At a robot's elbow a flat cable, 3 × 8 mm, comes out along the joint's axis and crosses to a hole in the forearm. It needs a cover. Datum: the elbow axis, x along the forearm, z outward from the cheek's flat face.

- A bearing flange round the axis is 72 mm across and stands 5 mm proud of the face.
- The cable's hole is at (153, 42), with a rubber grommet 15.5 mm across.
- The cable may not bend tighter than 10 mm; its middle crosses 15 mm above the face.
- The cheek is 14 mm thick and has an 11 mm counterbore with a sunk screw head at (176, 26).
- The elbow is hosed down, and it strikes door frames.
- The cover must come off for work on the cable. 40 a year.

A bent sheet cover would dent at the first door frame, and a pressing tool never pays at 40 a year. So this is a dish milled from 6061, with 3 mm walls and roof.

Its outline wraps a 60 mm radius round the axis and a 30 mm radius round (150, 33), which takes in both flange and grommet. At 24 mm high it has its roof's inside at 21 mm, so the cable crosses without being pressed. A 2 mm bevel lets it slide off things it strikes.

Six M4 cap screws stand in 12 mm bosses along the wall, their heads sunk flush. They reach 10 mm into the cheek and press the rim on liquid gasket. The rim has one weak place: it crosses the counterbore at (176, 26), which must be filled with sealant before the cover goes on. The piece is tumbled and anodised.

CAD program (build123d, mm):

```python
"""Elbow cover. X and Y are the brief's; the cheek's face lies at Z = -44, and outward is -Z."""

from collections import namedtuple
from math import acos, atan2, cos, degrees, dist, hypot, radians, sin
from build123d import *

PX = (1, 0, 0)
PY = (0, 1, 0)
PZ = (0, 0, 1)
NZ = (0, 0, -1)
HERE = Location()


def polar(r, angle, about=(0, 0)):
    return about[0] + r * cos(radians(angle)), about[1] + r * sin(radians(angle))


def frame(origin, z=PZ, x=None):
    return Plane(origin, x_dir=x or (PY if z[0] else PX), z_dir=z).location


def tangents(circles):
    """The straight runs round circles (x, y, r) taken anticlockwise; a negative r is a hollow turn."""
    runs = []
    for (x0, y0, r0), (x1, y1, r1) in zip(circles, circles[1:] + circles[:1]):
        normal = degrees(atan2(y1 - y0, x1 - x0) - acos((r0 - r1) / hypot(x1 - x0, y1 - y0)))
        runs.append((polar(r0, normal, (x0, y0)), polar(r1, normal, (x1, y1)), normal))
    return runs


def stations(circles, count, phase=0, inset=0):
    """Evenly spaced places (x, y, outward angle) round these circles, from the middle of the first one's arc."""
    circles = [(x, y, r - inset) for x, y, r in circles]
    runs = tangents(circles)
    legs = [(c, a0, radians((a1 - a0) % 360) * c[2], dist(p, q)) for c, (_, _, a0), (p, q, a1) in zip(circles, runs[-1:] + runs[:-1], runs)]
    total, found = sum(arc + run for _, _, arc, run in legs), []
    for k in range(count):
        s = (legs[0][2] / 2 + total * (k + phase) / count) % total
        for (x, y, r), a0, arc, run in legs:
            if s <= arc + run:
                angle = a0 + degrees(min(s, arc) / r)
                found.append((*polar(max(s - arc, 0), angle + 90, polar(r, angle, (x, y))), angle))
                break
            s -= arc + run
    return found


def wrap(circles, inset=0):
    """The outline that runs round these circles."""
    circles = [(x, y, r - inset) for x, y, r in circles]
    runs = tangents(circles)
    with BuildSketch(mode=Mode.PRIVATE) as sketch:
        with BuildLine():
            for (x, y, r), (_, arrive, a0), (leave, end, a1) in zip(circles, runs[-1:] + runs[:-1], runs):
                if dist(arrive, leave) > 1e-6:
                    sweep_angle = (a1 - a0) % 360 if r > 0 else -((a0 - a1) % 360)
                    ThreePointArc(arrive, polar(r, a0 + sweep_angle / 2, (x, y)), leave)
                Line(leave, end)
        make_face()
    return sketch.sketch


def discs(d, *centres):
    with BuildSketch(mode=Mode.PRIVATE) as sketch:
        with Locations(*[c[:2] for c in centres or [(0, 0)]]):
            Circle(d / 2)
    return sketch.sketch


def blended(shape, less, r):
    """A sketch less another, with every corner that this leaves rounded to r."""
    with BuildSketch(mode=Mode.PRIVATE) as sketch:
        add(shape)
        add(less, mode=Mode.SUBTRACT)
        ends = [(e @ t, e % t) for e in sketch.edges() for t in (0, 1)]
        ways = [(v, [way for p, way in ends if (p - Vector(v)).length < 1e-4]) for v in sketch.vertices()]
        fillet([v for v, (a, b) in ways if abs(a.dot(b)) < 0.999], r)
    return sketch.sketch


def pad(sketch, z0, z1, on=Plane.XY, mode=Mode.ADD):
    extrude(on.offset(z0) * sketch, amount=z1 - z0, dir=on.z_dir, mode=mode)


def cut(sketch, z0, z1, on=Plane.XY):
    pad(sketch, z0, z1, on, Mode.SUBTRACT)


def spin(section, *places, mode=Mode.ADD):
    """A half section revolved about Z, at each place."""
    with BuildPart(mode=Mode.PRIVATE) as body:
        with BuildSketch(Plane.XZ):
            Polygon(*section, align=None)
        revolve(axis=Axis.Z)
    with Locations(*places or [HERE]):
        add(body.part, mode=mode)


def bevel(part, z, size, axis=Axis.Z):
    """Chamfers the outer edge of the flat face at z."""
    faces = part.faces().filter_by(axis).filter_by_position(axis, z - 0.01, z + 0.01)
    chamfer([e for f in faces for e in f.outer_wire().edges()], size)


CAP = "Cap screw"
SUNK = "Countersunk screw"
CLEARANCE = {3: 3.4, 4: 4.5, 5: 5.5, 6: 6.6, 8: 9, 12: 13.5}
CAP_HEAD = {3: (5.5, 2.5), 4: (7, 3), 5: (8.5, 4), 6: (10, 5), 8: (13, 6)}  # across, key
SUNK_HEAD = 2.24  # x d
Screws = namedtuple("Screws", "kind d length grip seats")  # grip: from the seat to where the thread begins


def screws(kind, d, length, grip, way, points):
    return Screws(kind, d, length, grip, [frame(p, way) for p in points])


def moved(s, *places):
    return s._replace(seats=[place * at for place in places for at in s.seats])


def seat_spots(s, at=HERE):
    return [tuple(one.position) for one in moved(s, at.inverse()).seats]


def clear(s, at=HERE, sink=0):
    """Clearance holes in the piece that lies at that place: their heads lie sunk by sink."""
    r = CLEARANCE[s.d] / 2
    if s.kind == SUNK:
        head = [(r, r - SUNK_HEAD * s.d / 2), (SUNK_HEAD * s.d / 2 + sink, sink), (0, sink)]
    elif sink:
        head = [(r, 0), (CAP_HEAD[s.d][0] / 2 + 0.5, 0), (CAP_HEAD[s.d][0] / 2 + 0.5, sink), (0, sink)]
    else:
        head = [(r, 0), (0, 0)]
    spin([(0, -s.grip), (r, -s.grip), *head], *moved(s, at.inverse()).seats, mode=Mode.SUBTRACT)


def dished_cover(part, circles, seat_z, top_z, s, edge=2):
    """A milled cover: bevelled outside, pocketed inside, with a boss round each counterbored screw."""
    out = 1 if top_z > seat_z else -1
    pad(wrap(circles), seat_z, top_z)
    bevel(part, top_z, edge)
    cut(blended(wrap(circles, COVER_WALL), discs(3 * s.d, *seat_spots(s)), COVER_FILLET), seat_z, top_z - out * COVER_WALL)
    clear(s, sink=abs(top_z - s.seats[0].position.Z))


COVER_WALL, COVER_FILLET = 3, 4.5
TRUNNION_FACE = 44
ELBOW_COVER, ELBOW_COVER_Z = [(0, 0, 60), (150, 33, 30)], 68
ELBOW_COVER_SCREWS = screws(CAP, 4, 30, 20, NZ, [(x, y, 4 - ELBOW_COVER_Z) for x, y, _ in stations(ELBOW_COVER, 6, inset=7)])

with BuildPart() as p:
    dished_cover(p, ELBOW_COVER, -TRUNNION_FACE, -ELBOW_COVER_Z, ELBOW_COVER_SCREWS)

result = p.part
```
